A lidar must look out over the roof of a street sweeper, and a display below it must face the rear. The upright that holds them is itself held by a 30 mm square arm, which meets its rear face over the lowest 30 mm. Measured from the upright's lower end, the lidar's underside is 314 mm up, on a 6 mm plate, and the display's mounting plate is centred 211 mm up on the rear face. The lidar weighs 0.83 kg and the display 0.42 kg. Shocks reach 3 g, under which the lidar may tilt by 0.1°. Its 6 mm cable has to reach the electrics below without hanging in the open. One goes into each of 150 machines a year.

A hollow post solves two needs at once, since the lidar's cable can run down inside it. I take 30 × 30 × 2 square tube in S235, as its flat rear face suits both the arm and the display's plate. The 26 mm inside leaves the 6 mm cable plenty of room.

The length is 314 less the 6 mm plate, so 308 mm, sawn square. The lower end stays open for the cable.

At 3 g the lidar, the display and their plates bend the tube with about 13 N m at the top of the arm. On 1,815 mm³ that is only 7 MPa, so stiffness decides, not strength. The lidar tilts by about 0.02° from the tube's own bending, which leaves the rest of the 0.1° to the arm and the frame. The plates and the arm are welded on, and the tube needs no holes.

CAD program (build123d, mm):

```python
"""Mast."""

from build123d import *

TUBE = 30
TUBE_WALL = 2
POST_TOP = 1030
LIDAR_Z = 1344
LIDAR_PLATE = (84, 6)


def box_section(width=TUBE):
    with BuildSketch() as section:
        RectangleRounded(TUBE, width, 2 * TUBE_WALL)
        RectangleRounded(TUBE - 2 * TUBE_WALL, width - 2 * TUBE_WALL, TUBE_WALL, mode=Mode.SUBTRACT)
    return section.sketch


length = LIDAR_Z - LIDAR_PLATE[1] - POST_TOP
holes = ()

with BuildPart() as tube:
    extrude(box_section(), amount=length)
    for d, z, walls in holes:
        with Locations(*(Location((s * TUBE / 2, 0, z), (0, 90, 0)) for s in walls)):
            Cylinder(d / 2, 3 * TUBE_WALL, mode=Mode.SUBTRACT)

result = tube.part
```
